Two plastic body shells of a warehouse vehicle meet at mid-length with a 10 mm gap between them, and this piece carries both edges, and the top of the wheel's cover, from an upright frame rib. Taking the rib's outer face and the middle between its two M4 threads (22 mm apart, level) as datum, the shells' undersides lie 21.7 mm higher, with an M3 screw 14 mm to each side of the seam and 41 mm out; the wheel cover's tongue lies in the gap at the same level, with its M3 screw 66 mm out. A fitter's hand may press on the outer screw with 100 N, there is room up to 77 mm from the rib, and 400 pieces are made a year for use indoors.

Both shells and the tongue rest at one level, so a single flat shelf serves all three, and one bend joins it to the rib. I cut it from 3.04 mm DC01, bend it once and powder coat it.

The shelf is 44 mm wide, which leaves 8 mm from each shell screw's axis to the edge. It reaches 74 mm from the rib, so the tongue's screw has 8 mm of metal beyond its axis. The three M3 threads are cut straight into the sheet: six turns at 0.5 mm pitch are enough for covers, and no loose nuts are needed under a closed shell.

A 100 N push, 66 mm out, gives 6.6 N m at the rib. Across the leg's two screw holes 35 mm of width remain, and the stress there is 122 MPa, which the sheet bears without a gusset.

The leg hangs down the rib with two 4.5 mm holes for the M4 screws, whose play lets the shelf be levelled.

The part in FreeCAD (millimetres):

```python
"""Seam bridge. Carries both shells at the seam, and the top of the wheel cover. The rib's face is y = 0, the top leg's underside z = 0."""

import math
import FreeCAD as App
import Part
from FreeCAD import Vector

SIDES = (1, -1)  # left, right
CLEAR = {2.5: 2.9, 3: 3.4, 4: 4.5, 5: 5.5, 6: 6.6, 8: 9}  # clearance holes
STRIP = 3.04
RIB_T = 4.76
SHELL_WALL = 3.3
SADDLE_Z = 224
SEAM_SCREW = (14, 225)
TONGUE_SCREW_Y = 250
RIB_Y = 179
BRIDGE_W, BRIDGE_END, BRIDGE_SCREWS = 44, 258, [(-11, 199), (11, 199)]

BRIDGE_Z, BRIDGE_Y = SADDLE_Z - SHELL_WALL - STRIP, RIB_Y + RIB_T
BRIDGE_TAPS = [(side * SEAM_SCREW[0], SEAM_SCREW[1] - BRIDGE_Y) for side in SIDES] + [(0, TONGUE_SCREW_Y - BRIDGE_Y)]

half, long = BRIDGE_W / 2, BRIDGE_END - BRIDGE_Y
bottom = -STRIP - 24


def at(y, z):
    """A point of the side profile."""
    return Vector(-half, y, z)


def bend(r):
    """The middle of the bend's arc of radius r."""
    return at(2 * STRIP - r * math.sqrt(0.5), -STRIP + r * math.sqrt(0.5))


profile = Part.Wire([
    Part.LineSegment(at(long, 0), at(2 * STRIP, 0)).toShape(),
    Part.Arc(at(2 * STRIP, 0), bend(STRIP), at(STRIP, -STRIP)).toShape(),
    Part.LineSegment(at(STRIP, -STRIP), at(STRIP, bottom)).toShape(),
    Part.LineSegment(at(STRIP, bottom), at(0, bottom)).toShape(),
    Part.LineSegment(at(0, bottom), at(0, -STRIP)).toShape(),
    Part.Arc(at(0, -STRIP), bend(2 * STRIP), at(2 * STRIP, STRIP)).toShape(),
    Part.LineSegment(at(2 * STRIP, STRIP), at(long, STRIP)).toShape(),
    Part.LineSegment(at(long, STRIP), at(long, 0)).toShape(),
])
bridge = Part.Face(profile).extrude(Vector(BRIDGE_W, 0, 0))

# round corners of the top leg, then of the flange
sides = [e for e in bridge.Edges if abs(e.CenterOfMass.x) > half - 0.01]
bridge = bridge.makeFillet(4, [e for e in sides if e.CenterOfMass.y > long - 0.01])
sides = [e for e in bridge.Edges if abs(e.CenterOfMass.x) > half - 0.01]
bridge = bridge.makeFillet(3, [e for e in sides if e.CenterOfMass.z < bottom + 0.01])

holes = [Part.makeCylinder(3 / 2, STRIP + 2, Vector(x, y, -1)) for x, y in BRIDGE_TAPS]
holes += [Part.makeCylinder(CLEAR[4] / 2, STRIP + 2, Vector(x, -1, z - BRIDGE_Z), Vector(0, 1, 0)) for x, z in BRIDGE_SCREWS]
bridge = bridge.cut(holes).removeSplitter()

result = bridge
Part.show(result)
```
